Design the plate that joins a NEMA 17 motor to a reducer and carries its rear bearing. z = 0 is the motor's face.

- Motor: pilot 22 x 2 mm; M3 x 8 low-head screws on a 31 mm square, dropped in from the front at (±16.7, ±16.7), then slid inward; O-ring 28 x 1.
- Gear ring: face at z = 7.5, bore 34.2 mm, with a 38 x 0.8 mm counterbore for a 36 x 1 O-ring. Its rollers start at z = 12.15.
- Bearing 26 x 5 from z = 7.1, sliding fit.
- Clamp sweeping 21.6 mm, z = 2.3 to 6.8; its screw needs a 2 mm key from +y at x = -5.5, z = 4.55.
- M2.5 x 20 screws at (±11.25, ±18.2) and (±18.2, ±11.25), into threads from z = 18.5.
- Dowels 1.5 mm at ±(8.4, 18.75), down to z = 5.

Bearing load: 390 N radial, 400 N toward the motor. IP65, 42 mm square, 1,000 yearly.

Loads are small and mass counts, so I mill it from 6061-T6 and anodise it, with the boss and the bearing seat masked. A 10 µm coat grows about 5 µm on each side: it would close the seat by 0.01 mm, which has only 0.005 mm of play, and take up the boss's 0.01 mm in the ring. The boss, bearing seat and motor pilot bore share one set-up to stay concentric.

The plate is 7.5 mm thick. A 34.19 mm boss rises to z = 12.1, centres in the ring and surrounds the 26.005 mm bearing seat. Below the seat the bore narrows to 24 mm, and that 1 mm ledge takes the thrust.

Side notches 3 mm deep sink the M2.5 heads and give the screws 4.5 mm of thread in the housing. The motor's screws sit in 3.4 mm slots counterbored to 5.8 mm. Their seat at z = 4 leaves 4 mm of screw for the motor. The slots run outward to the drop-in points.

An O-ring groove lies inside all notches and slots. The key's way to the clamp is tapped M4, so a plug can close it.

The model, in CadQuery:

```python
"""Motor adapter. Carries the rear bearing and takes a NEMA 17 motor; z = 0 is the motor face."""

from math import radians, sqrt, tan
import cadquery as cq

FRAME = 42
CORNER_D = 56
ADAPTER_T = 7.5
EDGE = 0.2
LEAD_IN = 0.3
DRILL_POINT = 140
NOTCH_W, NOTCH_H = 4.8, 3
SCREW_SPACING = 22.5
SCREW_INSET = 2.8
SCREW_CLEAR_D = 2.7
DOWEL_D = 1.5
DOWEL_X, DOWEL_Y = 8.4, FRAME / 2 - 1.5 * DOWEL_D  # 1.5 diameters from the side, between boss and screw
DOWEL_DRILLED = 3
SPIGOT_PLAY = 0.01  # the ring to housing and adapter
SEAT_PLAY = 0.005  # H6 seats: their outer rings slide, so that a shim sets the preload
RING_BORE = 34.2
RECESS_D = 38
BOSS_D = RING_BORE - SPIGOT_PLAY  # the adapter's, in the ring
GLAND_W, GLAND_H, GLAND_WALL_H = 1.3, 0.8, 0.6
GLAND_BORE = RECESS_D - 2 * GLAND_W
REAR_D = 26
REAR_W = 5
REAR_SEAT = REAR_D + SEAT_PLAY
MOTOR_PILOT_D, MOTOR_PILOT_H = 22.05, 2.1  # lets the motor centre on its clamped shaft
MOTOR_SQUARE, DROP_SQUARE = 31, 33.4
MOTOR_CLEAR_D, MOTOR_HEAD_ROOM_D, MOTOR_SEAT_Z = 3.4, 5.8, 4
MOTOR_O_RING_D = 28  # seals on the motor's face, inside all notches and slots
MOTOR_GLAND_BORE = MOTOR_O_RING_D + 0.3  # stretches the O-ring, which then stays in
COLLAR_T = 4.5
CLAMP_X = -5.5
COLLAR_ROOM_D, COLLAR_GAP = 24, 0.3
PLUG_D = 4
PLUG_PITCH = 0.7
PLUG_TAPPED = 5.5
INPUT_Z = 2.3  # clears the motor's pilot
CLAMP_Z = INPUT_Z + COLLAR_T / 2
REAR_Z = INPUT_Z + COLLAR_T + COLLAR_GAP
BOSS_Z = REAR_Z + REAR_W
SCREW_POINTS = [
    point
    for along in (-SCREW_SPACING / 2, SCREW_SPACING / 2)
    for out in (SCREW_INSET - FRAME / 2, FRAME / 2 - SCREW_INSET)
    for point in ((along, out), (out, along))
]
DOWEL_POINTS = [(DOWEL_X, DOWEL_Y), (-DOWEL_X, -DOWEL_Y)]


def point_length(d):
    """Length of a drill's point."""
    return d / 2 / tan(radians(DRILL_POINT / 2))


def corner_slots(outer_square, width):
    """Four slots on the diagonals, from the motor's screws out to the corners of a larger square."""
    inner, outer = MOTOR_SQUARE / sqrt(2), outer_square / sqrt(2)
    return (
        cq.Workplane("XY")
        .polarArray((inner + outer) / 2, 45, 360, 4)
        .slot2D(outer - inner + width, width)
    )


# The square flange, its corners cut on a circle
adapter = (
    cq.Workplane("XY")
    .rect(FRAME, FRAME)
    .extrude(ADAPTER_T)
    .intersect(cq.Workplane("XY").circle(CORNER_D / 2).extrude(ADAPTER_T))
    .faces("|Z")
    .edges()
    .chamfer(EDGE)
)

# Notches for the screw heads, open to the sides
notch_length = 2 * SCREW_INSET + NOTCH_W
adapter = adapter.cut(
    cq.Workplane("XY").rarray(FRAME, SCREW_SPACING, 2, 2).slot2D(notch_length, NOTCH_W).extrude(NOTCH_H)
).cut(
    cq.Workplane("XY").rarray(SCREW_SPACING, FRAME, 2, 2).slot2D(notch_length, NOTCH_W, 90).extrude(NOTCH_H)
)

# Boss that centres in the ring, with the inner wall of the O-ring's gland at its foot
adapter = adapter.union(
    cq.Workplane("XY").circle(GLAND_BORE / 2).extrude(ADAPTER_T + GLAND_WALL_H)
).union(
    cq.Workplane("XY").circle(BOSS_D / 2).extrude(BOSS_Z)
)

# NEMA 17 pilot bore, room for the clamp and bearing seat
adapter = (
    adapter.cut(cq.Workplane("XY").circle(MOTOR_PILOT_D / 2).extrude(BOSS_Z))
    .cut(cq.Workplane("XY").workplane(offset=MOTOR_PILOT_H).circle(COLLAR_ROOM_D / 2).extrude(BOSS_Z - MOTOR_PILOT_H))
    .cut(cq.Workplane("XY").workplane(offset=REAR_Z).circle(REAR_SEAT / 2).extrude(REAR_W))
)
adapter = adapter.faces(">Z").edges().chamfer(LEAD_IN)
adapter = adapter.edges("%CIRCLE").edges(cq.selectors.NearestToPointSelector((0, 0, 0))).chamfer(LEAD_IN)

# Counterbored slots for the motor's screws, and the groove for its O-ring
adapter = (
    adapter.cut(corner_slots(DROP_SQUARE, MOTOR_CLEAR_D).extrude(MOTOR_SEAT_Z))
    .cut(
        corner_slots(DROP_SQUARE, MOTOR_HEAD_ROOM_D)
        .extrude(ADAPTER_T - MOTOR_SEAT_Z)
        .translate((0, 0, MOTOR_SEAT_Z))
    )
    .cut(
        cq.Workplane("XY")
        .circle(MOTOR_GLAND_BORE / 2 + GLAND_W)
        .circle(MOTOR_GLAND_BORE / 2)
        .extrude(GLAND_H)
    )
)

# Way for the key to the clamp screw, tapped for its plug
key_side = cq.Workplane("XZ", origin=(CLAMP_X, FRAME / 2, CLAMP_Z))
adapter = adapter.cut(
    key_side.circle(PLUG_D / 2).extrude(PLUG_TAPPED)
).cut(
    key_side.circle((PLUG_D - PLUG_PITCH) / 2).extrude(FRAME / 2)
)

adapter = adapter.cut(
    cq.Workplane("XY").pushPoints(SCREW_POINTS).circle(SCREW_CLEAR_D / 2).extrude(ADAPTER_T)
)

# Dowel holes, with a lead-in and the drill's point
dowel_hole = (
    cq.Workplane("XZ")
    .polyline(
        [
            (0, 0),
            (DOWEL_D / 2 + LEAD_IN, 0),
            (DOWEL_D / 2, -LEAD_IN),
            (DOWEL_D / 2, -DOWEL_DRILLED),
            (0, -DOWEL_DRILLED - point_length(DOWEL_D)),
        ]
    )
    .close()
    .revolve(360, (0, 0), (0, 1))
)
for x, y in DOWEL_POINTS:
    adapter = adapter.cut(dowel_hole.translate((x, y, ADAPTER_T)))

result = adapter
```
